A robot vacuum's side brush and its gears rise 10 mm together. This part carries them; 300,000 a year.

Datum: brush axis, z = 0 on the chassis seats; x forward, y left, z up, in mm.
- Spindle bush 12 outside, z −8 to 0. The brush's hollow hub, 25 across with its rim at z −1.5, turns round it: inside the hub, stay within 20 diameter and above z −8.2.
- Spindle wheel 23.6 across, z 2.7–6.2.
- Middle gear 28.6 across, z 2.2–9.7, on a 2 mm pin at (−9.9, 9.9).
- Motor pinion at (−25.4, 15.5), z 6–11, on a motor carried by the cover. The cover closes at z 12.
- Guide pins, 5 diameter, at (14, 21) and (−32, 34.5); heads at z 22.5.
- Chassis seats round both pins and at (−13.8, −15.8).
- Lifting rack fixed by a 2.9 screw at (0.5, 35.5). It pulls at (−7.8, 35.5) with 10 N, 25 at most, 8 mm off the line between the pins.
- Brush torque 0.08 N·m peak; hair and dust.

Gear centres, guides and bush must stay in line, so one moulding holds them all. Glass-filled nylon is stiff, and it slides well enough on steel pins for a lift that moves only now and then.

The case is a tub 12 mm deep with 2 mm walls that follow the three gears. Two pegs on its rim place the cover, and three screws hold it.

The guide bushes are 12.5 mm long, so the pin heads stop the lift after 10 mm. The rack's offset pull tilts the case with 10 N × 8 mm = 80 N·mm. Shared by two bushes, that is about 3 N at each end. At a friction coefficient of 0.3 this costs about 4 N of the 10, so the guides do not jam. Their bores are cored from both ends and narrowest in the middle, at 5.15 mm, so no slide is needed.

Flat feet reach out to the three seats. A 16 mm collar below the floor holds the bush inside the brush's hollow hub, where hair has to turn a corner to reach it. The gear pin sits in a blind hole with a small pad behind it.

CAD program (FreeCAD, mm):

```python
"""Side gear case."""

import math
import FreeCAD as App
import Part
from FreeCAD import Vector

THIN = 2.0  # inner parts
DRAFT = 1.0
DEEP_DRAFT = 0.6
THIN_FILLET = THIN / 2
PILOT = 2.4
BOSS = 6.0
SMALL_PILOT = 1.85
SMALL_BOSS = 5.5
TIGHT, PIN_TIGHT = 0.05, 0.02  # nip of seats and of the thin gear pins; shoulders and blind holes, not the nip, keep them in place
PIN_DRAFT = 0.6
LEAD_IN = 0.4
PEG_D = 2
PEG_L = 3.5
PIN_PAD, PIN_FLOOR = 0.6, 0.4  # the pad behind a blind hole, and the hole's floor from the wall's outside
FINE = 0.6
SIDE_AT = (118, -94)
SIDE_CASE_DEPTH = 12
SIDE_MODULE = 0.5
SIDE_MOTOR_TEETH = 10
SIDE_TEETH = (56, 10)
SIDE_OUT_TEETH = 46
SIDE_ANGLES = (135, 160)
SIDE_EARS, SIDE_PEGS = [(-9, -12.2), (-12, 27.6), (13, 8)], [(2.5, -14.4), (-37.5, 9.3)]
SIDE_GUIDES, SIDE_REST = [(14, 21), (-32, 34.5)], (-13.8, -15.8)  # the rack pulls 8 from the line of the two pins
SIDE_LIFT_AT = (106, -52.5, 61)
LIFT_TEETH = 14
LIFT_R = FINE * LIFT_TEETH / 2
RACK_W = 6
RACK_HOLE = 8.3
GUIDE_D = 5
GUIDE_BUSH = 12.5


def polar(r, angle, about=(0, 0)):
    return about[0] + r * math.cos(math.radians(angle)), about[1] + r * math.sin(math.radians(angle))


SIDE_CLUSTER = polar(SIDE_MODULE * (SIDE_TEETH[1] + SIDE_OUT_TEETH) / 2, SIDE_ANGLES[0])
SIDE_MOTOR = polar(SIDE_MODULE * (SIDE_MOTOR_TEETH + SIDE_TEETH[0]) / 2, SIDE_ANGLES[1], SIDE_CLUSTER)
SIDE_OUTLINE = [(0, 0, 14.5), (*SIDE_CLUSTER, 17), (*SIDE_MOTOR, 13)]
SIDE_RACK = (SIDE_LIFT_AT[0] + LIFT_R + RACK_HOLE, SIDE_LIFT_AT[1] - RACK_W)


def hull(circles, z):
    """The outline of a belt round circles (x, y, r) that are listed anticlockwise."""
    pairs = list(zip(circles, [*circles[1:], circles[0]]))
    ways = [math.degrees(math.atan2(b[1] - a[1], b[0] - a[0]) - math.acos((a[2] - b[2]) / math.dist(a[:2], b[:2]))) for a, b in pairs]
    edges = []
    for (a, b), way, onward in zip(pairs, ways, [*ways[1:], ways[0]]):
        edges.append(Part.LineSegment(Vector(*polar(a[2], way, a), z), Vector(*polar(b[2], way, b), z)).toShape())
        edges.append(Part.Arc(*(Vector(*polar(b[2], way + (onward - way) % 360 * f, b), z) for f in (0, 0.5, 1))).toShape())
    return Part.Wire(edges)


def prism(circles, start, end, draft=DRAFT):
    """The belt round the circles, full size at `start`, drawn to `end`, narrowing by the draft."""
    if not draft:
        return Part.Face(hull(circles, start)).extrude(Vector(0, 0, end - start))
    inset = abs(end - start) * math.tan(math.radians(draft))
    return Part.makeLoft([hull(circles, start), hull([(x, y, r - inset) for x, y, r in circles], end)], True, True)


def discs(d, points, start, end, draft=DRAFT):
    """Round bodies, full size at `start`, drawn to `end`, narrowing by the draft."""
    height, way = abs(end - start), Vector(0, 0, math.copysign(1, end - start))
    if not draft:
        return [Part.makeCylinder(d / 2, height, Vector(x, y, start), way) for x, y in points]
    end_r = d / 2 - height * math.tan(math.radians(draft))
    return [Part.makeCone(d / 2, end_r, height, Vector(x, y, start), way) for x, y in points]


def seats(d, points, mouth, floor):
    """Bores with a lead-in."""
    lead_in = mouth + math.copysign(LEAD_IN, floor - mouth)
    return discs(d, points, mouth, floor, 0) + discs(d + 2 * LEAD_IN, points, mouth, lead_in, 45)


def pilots(points, mouth, floor, small=False):
    """Cored holes for tapping screws, no deeper than their screws need."""
    depth = min(abs(floor - mouth), 8 if small else 10)
    return discs(SMALL_PILOT if small else PILOT, points, mouth, mouth + math.copysign(depth, floor - mouth), PIN_DRAFT)


def waisted(d, points, start, end):
    """Bores cored from both ends, with the diameter `d` where the two pins meet."""
    middle = (start + end) / 2
    return discs(d, points, middle, start, -PIN_DRAFT) + discs(d, points, middle, end, -PIN_DRAFT)


def cover_pegs(pegs, rim):
    return discs(PEG_D, pegs, rim, rim + PEG_L - 1, 0) + discs(PEG_D, pegs, rim + PEG_L - 1, rim + PEG_L, 25)


rack = (SIDE_RACK[0] - SIDE_AT[0], SIDE_RACK[1] - SIDE_AT[1])

# the case with its ears and the bosses of its pegs
case = prism(SIDE_OUTLINE, SIDE_CASE_DEPTH, 0, -DEEP_DRAFT)
case = case.fuse(
    discs(SMALL_BOSS, SIDE_EARS, SIDE_CASE_DEPTH, 0, -DEEP_DRAFT)
    + discs(PEG_D + 2.4, SIDE_PEGS, SIDE_CASE_DEPTH, 0, -DEEP_DRAFT)
).removeSplitter()

# plates, guides and their ribs
x0, x1, y0, y1 = rack[0] - 8.5, rack[0] + 4.5, 20, rack[1] + 3.2
plates = [prism([(x, y, 4.8), (x * 0.4, y * 0.4, 8)], 0, THIN, 0) for x, y in (*SIDE_GUIDES, SIDE_REST)]
plates.append(prism([(x0 + 1, y0 + 1, 1), (x1 - 1, y0 + 1, 1), (x1 - 1, y1 - 1, 1), (x0 + 1, y1 - 1, 1)], 0, THIN, 0))
case = case.fuse(plates).removeSplitter()
case = case.fuse(discs(9, SIDE_GUIDES, 1, GUIDE_BUSH)).removeSplitter()
ribs = [prism([(x * 0.86, y * 0.86, 0.9), (x * 0.5, y * 0.5, 0.9)], 1, SIDE_CASE_DEPTH - 2, DEEP_DRAFT) for x, y in SIDE_GUIDES]
case = case.fuse(ribs).removeSplitter()

# the room inside
room = prism([(x, y, r - THIN) for x, y, r in SIDE_OUTLINE], SIDE_CASE_DEPTH, THIN, DEEP_DRAFT)
room = room.cut(
    discs(SMALL_BOSS - 0.6, SIDE_EARS, SIDE_CASE_DEPTH, THIN, -DEEP_DRAFT)
    + discs(PEG_D + 1.8, SIDE_PEGS, SIDE_CASE_DEPTH, THIN, -DEEP_DRAFT)
)
room = room.makeFillet(THIN_FILLET, [e for e in room.Edges if abs(e.CenterOfMass.z - THIN) < 0.01])
case = case.cut(room)

# pegs, and bosses on the outside
case = case.fuse(
    cover_pegs(SIDE_PEGS, SIDE_CASE_DEPTH)
    + discs(BOSS, [rack], 0, -6)
    + discs(16, [(0, 0)], 0, -8)
    + discs(5, [SIDE_CLUSTER], 0, -PIN_PAD, 0)
).removeSplitter()
root = [e for e in case.Edges if isinstance(e.Curve, Part.Circle) and abs(e.Curve.Radius - 8) < 0.01 and e.Curve.Center.Length < 0.01]
case = case.makeFillet(THIN_FILLET, root)

case = case.cut(pilots(SIDE_EARS, SIDE_CASE_DEPTH, 0, small=True))
case = case.cut(waisted(GUIDE_D + 0.15, SIDE_GUIDES, 0, GUIDE_BUSH))
case = case.cut(pilots([rack], THIN, -6))
case = case.cut(seats(12 - TIGHT, [(0, 0)], -8, 0))  # seat of the bush
case = case.cut(discs(9, [(0, 0)], 0, THIN, 0))
case = case.cut(seats(2 - PIN_TIGHT, [SIDE_CLUSTER], THIN, PIN_FLOOR))

result = case.removeSplitter()
Part.show(result)
```
